A sensor head on a drone turns on a fixed base, with its leads passing through the middle. It must reach at least 180° each way, yet stop before 190° so that the leads can't wind up. This part between head and base sets the limit.

Heights are from the base's flat top.

- Base: a round collar, 9.4 mm across and 0.7 mm high. Round it, a slot goes through the 1.2 mm top, from 5.9 to 8.0 mm in radius and 38° to each side of straight ahead. A gear turns just below the top.
- Head: its underside is at 1.3 mm, with a round boss in the middle, 9.4 mm across, that reaches down to 0.9 mm. A lug hangs from it to 0.2 mm, from 6.1 to 7.9 mm in radius and 24° wide, and points straight back when the head looks ahead.
- The drive's clutch slips at 0.033 N m on the head.
- It runs dry for the life of the product.
- 50,000 a year.

A fixed tooth can't do this: its own width and the lug's come off the full turn. So the tooth travels. The ring turns loosely on the collar, and its tooth reaches down into the base's slot.

The tooth is 24° wide. The lug meets it after 180 − 12 − 12 = 156° and takes it along until it reaches the end of the slot, another 38 − 12 = 26°. The head therefore stops at 182° each way.

The ring has a 9.6 mm bore and is 1.05 mm high, which leaves 0.25 mm under the head as drawn, and 0.05 mm once the head sinks 0.2 mm and its boss rests on the collar. If moulding tolerances take that up, the head rides on the ring, which still slides and stops it at the same angle.

The same 0.2 mm brings the lug down onto the base's top. It is narrower than the slot, so with a slight tilt it can dip in, and catch on the slot's end as the head turns back. That must change on the head, not on this ring: the lug should end at 0.4 mm. With the boss on the collar it then clears the base by 0.2 mm, and still meets the upper 0.85 mm of the tooth, on which the pressures below are reckoned. The tooth goes 1.1 mm down, so the ring can't climb out, and it stays 0.1 mm short of the underside of the base's top.

At 0.033 N m the lug pushes with about 5 N at a 7 mm radius, some 3 MPa on the tooth. The clutch doesn't limit a hand that turns the head against the stop: 20 N at 13 mm from the axis is 0.26 N m, which puts about 37 N and 24 MPa on the tooth. Acetal yields at about 65 MPa, so the tooth bears that too. I mould it in acetal, which slides dry on the base, and gate it on the tooth's outer face, above the slot, so that the weld line falls in the plain ring opposite and not in the tooth.

The model, in FreeCAD:

```python
"""Stop ring. A lug under the head meets its tooth at 156 degrees and takes it along to the end of its slot at 182: a full turn, and the leads can't be wound up.
The base's flat top is at z = 80.5, z is the head's axis, and x points straight ahead."""

import FreeCAD as App
import Part
from FreeCAD import Vector

WALL = 1.2
PLAY = 0.1
DECK_SEAT = 66.8
BASE = [(DECK_SEAT, -19.5, 18, 13.3), (71, -17.6, 17, 12.4), (80.5, -11.5, 9.9, 9.6)]  # height, rear, front, half width
COLLAR_D = 9.4
STOP_RING = 5.9
STOP_REACH = 7.9
STOP_TOOTH = 12
HEAD_LOW = 81.8


def sector(r0, r1, half, z0, z1):
    """A piece of a ring that reaches half degrees to each side of +x."""
    base, axis = Vector(0, 0, z0), Vector(0, 0, 1)
    piece = Part.makeCylinder(r1, z1 - z0, base, axis, 2 * half)
    piece = piece.cut(Part.makeCylinder(r0, z1 - z0, base, axis))
    return piece.rotated(Vector(0, 0, 0), axis, -half)


seat, top = BASE[2][0], HEAD_LOW - 2.5 * PLAY
ring = Part.makeCylinder(STOP_RING, top - seat, Vector(0, 0, seat))
ring = ring.cut(Part.makeCylinder(COLLAR_D / 2 + PLAY, top - seat, Vector(0, 0, seat)))
ring = ring.multiFuse([
    sector(STOP_RING - 0.5, STOP_REACH, STOP_TOOTH, seat, top),
    sector(STOP_RING + PLAY, STOP_REACH, STOP_TOOTH, seat - WALL + PLAY, seat),
])

result = ring.removeSplitter()
Part.show(result)
```
